A wing's underside has an opening of 51 mm along the chord by 76 mm along the span, with 6 mm corners, through which the aileron servo must be fitted and serviced. Inside, 1.1 mm above the wing's surface, a ledge runs round it and takes the cover's screws. It is 2.5 mm wide in front, 1.5 mm behind and 12 mm at each end, and leaves 47 by 52 mm clear. The cover has to continue the wing's curve, carry the servo, and be held by two M3 screws on the opening's long centreline, 32 mm either side of its centre. From that centre, the servo's shaft points outboard, 5.5 mm forward and 12 mm above the wing's surface; its ears seat 2 mm inboard, on two screws of 2.2 mm placed 11 mm ahead of the shaft and 25 mm behind it. Its body, 30 mm along the chord and 10 mm thick, has its middle 7 mm behind the shaft. Its 20 mm arm hangs down through the cover in a plane 18 mm outboard, and pulls with up to 60 N.

If the servo stands on the cover, both come out together and the wing needs no second access. That calls for posts rising from a curved skin, which sintered PA12 gives in one piece.

The skin is cut from the wing's own surface, 1.1 mm thick where it lies on the ledge, with a gap of 0.3 mm round the edge so that paint doesn't jam it. Two bosses of 8 mm give the M3 heads a flat seat on the curve.

Two posts, 8 mm deep along the span, stand fore and aft of the servo's body and take its ears. Their holes are 1.7 mm, for thread-forming screws of 2.2 mm. The posts' depth lies in line with the screws, so these have 8 mm to bite into.

Under the posts, 1.1 mm of skin would be too thin. The arm's 60 N reaches them about 11 mm above it, so each foot puts 30 x 11 = 330 N mm into the skin; even spread over 25 mm of span, that is 65 MPa in 1.1 mm of PA12, which breaks at about 48 MPa. So the skin is thickened inward to 3 mm over the ledge's clear opening, less 0.5 mm all round, where the same moment gives 9 MPa.

A slot of 28 by 5 mm lets the arm swing. It is kept that small because it is open to the airstream.

The part in CadQuery (millimetres):

```python
"""Right servo hatch. The aileron's servo stands on its two posts, and comes out with it.

x runs aft from the aileron's hinge line, y outboard from the wing's root, z up. The opening's centre lies at x = -52.5, y = 893, where the wing's surface is at z = -8.8.
"""

import math
import cadquery as cq

FLAP_R = 5.5
WEDGE = 0.102
DROOP = 3
SKIN = 1
SKIN_END = -4
GLUE = 0.1
WING_L = 1600
AILERON_FROM = 910
WING = [(0, 185, 20.3, 13.2), (800, 185, 20.3, 13.2), (1060, 174, 19.3, 12.6), (1310, 151, 17.4, 11.4), (WING_L, 116, 14.4, 9.6)]
AILERON_SERVO = (-58, 3)
SERVO_Y = 891
HORN_T = 2
SERVO_BAY = (-78, -27, 855, 931)
BAY_R = 6
BAY_SEAT = (-9.2, -7.2)
PAD = (-75, -29, 867.5, 918.5)  # x and y of the thick skin under the posts: the ledge's clear opening, less 0.5 all round
PAD_T = 3
SIDES = (-1, 1)


def block(x0, x1, y0, y1, z0, z1):
    """A box between these faces."""
    middle = ((x0 + x1) / 2, (y0 + y1) / 2, (z0 + z1) / 2)
    return cq.Workplane("XY").box(abs(x1 - x0), abs(y1 - y0), abs(z1 - z0)).translate(middle)


def between(rows, at):
    """The row at this station, on curves through the given rows that never overshoot them."""
    rates = [[(v - u) / (b[0] - a[0]) for u, v in zip(a, b)] for a, b in zip(rows, rows[1:])]
    slopes = [rates[0], *([2 * p * q / (p + q) if p * q > 0 else 0 for p, q in zip(a, b)] for a, b in zip(rates, rates[1:])), rates[-1]]
    k = min(sum(r[0] <= at for r in rows) - 1, len(rows) - 2)
    h = rows[k + 1][0] - rows[k][0]
    t = (at - rows[k][0]) / h
    return [(1 + 2 * t) * (1 - t) ** 2 * a + t * (1 - t) ** 2 * h * p + t * t * (3 - 2 * t) * b + t * t * (t - 1) * h * q for a, b, p, q in zip(rows[k], rows[k + 1], slopes[k], slopes[k + 1])]


def flank(y, inset):
    """Control points (x, z) of the wing's lower flank at y, from the leading edge to the skin's end."""
    _, reach, _, high = between(WING, y)
    slope = WEDGE - math.tan(math.radians(DROOP))
    aft = [(x, FLAP_R - slope * x) for x in (-0.5 * reach, -0.2 * reach, SKIN_END)]
    crest = (32 * high - 2.75 * high - 10 * aft[0][1] - 5 * aft[1][1] - aft[2][1]) / 10
    points = [(inset - reach, 0), (inset - reach, 0.55 * high - 0.5 * inset), (0.2 * inset - 0.86 * reach, crest - 1.15 * inset), *((x, z - inset) for x, z in aft)]
    return [(x, -z) for x, z in points]


def foil(y, inset):
    """The section at y above the lower flank, up to a flat top clear of the hatch's skin."""
    points = flank(y, inset)
    return (
        cq.Workplane("XZ", origin=(0, y, 0))
        .bezier(points)
        .lineTo(SKIN_END, 5)
        .lineTo(points[0][0], 5)
        .close()
        .val()
    )


def panel(inset):
    """The wing's lower part inside this inset, along the servo's bay."""
    ends = (SERVO_BAY[2] - 2, SERVO_BAY[3] + 2)
    return cq.Workplane(obj=cq.Solid.makeLoft([foil(y, inset) for y in ends]))


LINK_PLANE = AILERON_FROM + HORN_T / 2
WING_SERVO_MID, WING_SERVO_HOLES = 7, (-11, 25)
BAY_X = sum(SERVO_BAY[:2]) / 2
BAY_SCREWS = [(BAY_X, SERVO_BAY[2] + 6), (BAY_X, SERVO_BAY[3] - 6)]
GAP = 0.3  # between the hatch and its opening

x, z = AILERON_SERVO
x0, x1, y0, y1 = SERVO_BAY
beside = panel(SKIN + GLUE).cut(block(*PAD, -20, 1))  # the room beside the pad

hatch = (
    block(x0 + GAP, x1 - GAP, y0 + GAP, y1 - GAP, -20, 0)
    .edges("|Z")
    .fillet(BAY_R - GAP)
    .intersect(panel(0))
)
seats = cq.Workplane("XY", origin=(0, 0, BAY_SEAT[0])).pushPoints(BAY_SCREWS).circle(8 / 2).extrude(2)
hatch = hatch.union(seats).cut(beside)
hatch = hatch.cut(panel(PAD_T))  # leaves the pad under the posts

for side, u in zip(SIDES, WING_SERVO_HOLES):
    inner = x + WING_SERVO_MID + side * 15.2
    post = block(inner, x + u + side * 4, SERVO_Y - 8, SERVO_Y, -8.4 + 1.4 * side, z + 4)
    screw = cq.Workplane("XZ", origin=(x + u, SERVO_Y, z)).circle(1.7 / 2).extrude(8)
    hatch = hatch.union(post).cut(screw)

hatch = hatch.cut(block(x - 14, x + 14, LINK_PLANE - 2.5, LINK_PLANE + 2.5, -20, 0))  # for the servo's arm
hatch = hatch.cut(cq.Workplane("XY").pushPoints(BAY_SCREWS).circle(3.4 / 2).extrude(-20))

result = hatch
```
